A magnetic slider rides on a 12 mm ground-smooth stainless tube (11.95 to 12.00). Two plain bearings carry it, one at each end of its magnets, and this is that bearing.

Measured from the slider's middle, the last steel yoke ends at 8.1 mm and a spacer begins at 14.0. Leave 0.3 mm open before the spacer, where a rubber rim, 15 to 17 mm across, presses on your end face. The housing bore is 19 mm. The yokes have a 12.5 bore and mustn't reach the tube, though the magnets pull them toward it.

The load puts up to 33 N sideways on each bearing, at up to 400 mm/s. Grease goes in at assembly and has to last. Temperature is -10 to 60 °C, and we need 6,000 a year.

Acetal slides well on greased stainless and doesn't disturb the magnets. The space from 8.1 to 13.7 mm sets the length at 5.6.

The bore is 12.08, so the ring has 0.08 mm of play on a full-size tube, well inside the 0.25 mm a side between yoke and tube. The outside is 18.94 for the 19 housing. Bore and outside are turned in one chucking, because any runout would eat into the yokes' clearance.

A groove in the middle of the bore, 1.2 wide and 13.5 across, stores grease. With the end chamfers off as well, 3.8 mm of bearing length is left: 33 / (12 x 3.8) = 0.72 MPa, which is little for acetal's strength. Wear is the tighter limit: at 0.4 m/s that makes 0.72 x 0.4 = 0.29 MPa m/s, about three times the 0.1 or so that acetal stands dry, and the magnets' pull comes on top. So the ring depends on its grease, and its life at full load and speed has still to be tested. The ring is symmetrical, so it can't be put in the wrong way round.

The part in CadQuery (millimetres):

```python
"""Slider wear ring. It goes in either way round. z = 0 is its face on the last yoke, 8.1 from the slider's middle."""

import cadquery as cq

LEAD = 0.3  # lead-in chamfer
SLIDER_L = 38
CLIP_EDGE = 1.5
MAGNETS, MAGNET_T, YOKE_T = 3, 3, 1.8
STACK_PITCH = MAGNET_T + YOKE_T
STACK_L = MAGNETS * STACK_PITCH + YOKE_T
STACK_D = 18.94
CLIP_T = 1
SPACER_T = 2.5
END_PLAY = 0.3  # spacer to wear ring, 0.1 to 0.55 over all tolerances: the scraper's rim takes it up, and preloads the stack
CLIP_Z = SLIDER_L / 2 - CLIP_EDGE - CLIP_T
GUIDE_BORE = 12.08  # slider wear ring
GUIDE_L = CLIP_Z - SPACER_T - END_PLAY - STACK_L / 2
GREASE_D, GREASE_W = 13.5, 1.2  # groove in that ring's bore, which keeps the tube greased


ring = (
    cq.Workplane("XY")
    .circle(STACK_D / 2)
    .circle(GUIDE_BORE / 2)
    .extrude(GUIDE_L)
    .edges("%CIRCLE")
    .chamfer(LEAD)
)
groove = cq.Workplane("XY", origin=(0, 0, GUIDE_L / 2)).cylinder(GREASE_W, GREASE_D / 2)

result = ring.cut(groove)
```
